This is the right half of the body shell of a 1.4 m electric model glider; it meets its left half on the centre plane. Measured forward and up from the tail boom's axis at the shell's rear end, it must take a 16 mm boom entering 45 mm, a wing whose flat underside lies 23 mm up from 35 to 214 mm and rises 1.8° outward, and a hatch from 216.5 to 331 mm whose edge starts 25.6 mm up and climbs 2.3°. Inside go a 30 × 60 × 22 mm battery, from 273 to 333 mm, and a 26 mm motor, 4.5 mm up, mounted at 365 mm behind a 30 mm spinner. Internal frames carry the 44 N wing load into the shell. It lands on grass and may reach 60 °C in a parked car. 500 a year are needed, without steel moulds.

At 500 a year without steel moulds, I vacuum-form the shell and trim it on a router. ASA stands sunlight and stays hard at 60 °C. The wall is 1 mm, since the frames inside carry the concentrated loads.

Forming sets the shape. The half must open toward the centre plane with no undercut, its belly and crown edges leaning 2° so that it leaves the mould. Outward from the joint, the belly edge rises and the crown edge falls. A crown edge that rose 2° outward would be an undercut of some 0.02 mm, and 0.35 mm more for every 10 mm that the mould runs on past the joint. Its sections run in smooth curves from a slim tail round the boom to 29 mm half width beside the hatch, then down to 16 mm at the nose, just outside the spinner. The belly reaches 26 mm below the boom's axis.

One trim line cuts both the wing seat and the hatch edge. The joint face stops 0.09 mm short of the centre plane, which leaves 0.18 mm for adhesive between the halves.

CAD program (build123d, mm):

```python
"""Right pod half."""

import math
from functools import cache
from build123d import *

POD = [  # y, belly, height of the widest line, top, half widths there, at the waist and at the shoulder
    (0, -8.8, 0, 8.8, 8.8, 8.15, 6.3), (15, -10.3, 0, 14, 9.9, 9.1, 6.6), (35, -12.5, 0, 25.5, 11.7, 9.7, 8.2),
    (60, -15, 0.5, 33, 14.4, 11.6, 14.5), (90, -18.2, 1, 35, 18, 15.2, 20.6), (130, -22, 2, 35, 22.9, 20.4, 26.2),
    (170, -24.5, 3.5, 35, 26.6, 25.2, 29.2), (205, -25.7, 4.5, 36, 28.4, 28, 27.3), (235, -26, 5, 39, 29, 27.3, 22.5),
    (270, -25, 5, 39.5, 28.2, 26, 20.3), (307, -22.3, 4.5, 36, 25.8, 23.8, 18.4), (338, -18, 4.5, 29.5, 22.2, 20.5, 15.9),
    (359, -13.3, 4.5, 22.5, 17.8, 16.5, 12.7), (370, -11.5, 4.5, 20.5, 16, 14.8, 11.4)]
POD_LENGTH, POD_WALL, POD_DRAFT = POD[-1][0], 1, 2
POD_SEAM = 0.18  # bond line between the halves
SEAT_LINE = [(20, 22.9), (35, 22.95), (60, 23.3), (130, 23.65), (190, 23.8), (203, 24.3)]
CANOPY_Y = 216.5
CANOPY_Z = 25.6
CANOPY_RISE = 2.3


def tan(angle):
    return math.tan(math.radians(angle))


def pod_row(y):
    """The sizes at any station, on smooth curves through the rows."""
    k = min(max(sum(row[0] <= y for row in POD) - 1, 0), len(POD) - 2)

    def slope(i, column):
        rates = [((b[column] - a[column]) / (b[0] - a[0]), b[0] - a[0]) for a, b in zip(POD[max(i - 1, 0):i + 1], POD[max(i - 1, 0) + 1:i + 2])]
        return sum(rate / step for rate, step in rates) / sum(1 / step for _, step in rates)

    a, b = POD[k], POD[k + 1]
    h = b[0] - a[0]
    t = (y - a[0]) / h
    return [(1 + 2 * t) * (1 - t) ** 2 * a[c] + t * (1 - t) ** 2 * h * slope(k, c) + t * t * (3 - 2 * t) * b[c] + t * t * (t - 1) * h * slope(k + 1, c) for c in range(1, 7)]


POD_MARKS = [0, 30, 60, 90, 112.3, 134.4, 156.4, 180]  # of the points round a half section, as angles from the belly


def pod_spline(points):
    lean = tan(POD_DRAFT)  # outward from the joint, the belly rises and the crown falls
    ways = [Vector(1, 0, lean) * ((points[1] - points[0]).length / POD_MARKS[1]), Vector(-1, 0, lean) * ((points[-1] - points[-2]).length / (180 - POD_MARKS[-2]))]
    return Edge.make_spline(points, ways, parameters=POD_MARKS, scale=False)


def pod_points(y):
    belly, mid, top, wide, waist, shoulder = pod_row(y)
    low, high = mid - belly, top - mid
    section = [(0, belly), (wide * 0.5, mid - low * 0.866), (wide * 0.866, mid - low * 0.5), (wide, mid), (waist, mid + high * 0.38), (shoulder, mid + high * 0.7), (shoulder * 0.57, mid + high * 0.916), (0, top)]
    return [Vector(x, y, z) for x, z in section]


@cache
def pod_curve(y, depth=0):
    """The right half of the section at y, from belly to top, so deep under the outer face."""
    points = pod_points(y)
    if not depth:
        return pod_spline(points)
    outer, inner = pod_spline(points), []
    for k, (point, ahead) in enumerate(zip(points, pod_points(y + 0.1))):
        way = outer.tangent_at(point) if 0 < k < len(points) - 1 else Vector(1 if k == 0 else -1, 0, 0)
        out = Vector(way.Z, 0, -way.X)
        inner.append(point - out * depth * math.hypot(1, (ahead - point).dot(out) / 0.1))
    return pod_spline(inner)


def pod_stations(start, end):
    count = round((end - start) / 11)
    return [start + (end - start) * k / count for k in range(count + 1)]


def pod_wall(start, end):
    sections = []
    for y in pod_stations(start, end):
        outer, inner = pod_curve(y), pod_curve(y, POD_WALL)
        sections.append(Wire([outer, Edge.make_line(outer @ 1, inner @ 1), inner, Edge.make_line(inner @ 0, outer @ 0)]))
    return Solid.make_loft(sections)


def rim_z(y):
    return CANOPY_Z + (y - CANOPY_Y) * tan(CANOPY_RISE)


TRIM = [*SEAT_LINE, (CANOPY_Y, CANOPY_Z), (POD_LENGTH - 10, rim_z(POD_LENGTH - 10))]


@cache
def make_right_pod_half():
    with BuildPart() as half:
        add(pod_wall(0, POD_LENGTH))
        split(bisect_by=Plane.YZ.offset(POD_SEAM / 2))
        with BuildSketch(Plane.YZ):  # wing seat and hatch opening
            Polygon(*TRIM, (TRIM[-1][0], 60), (TRIM[0][0], 60), align=None)
        extrude(amount=50, both=True, mode=Mode.SUBTRACT)
    return half.part


result = make_right_pod_half()
```
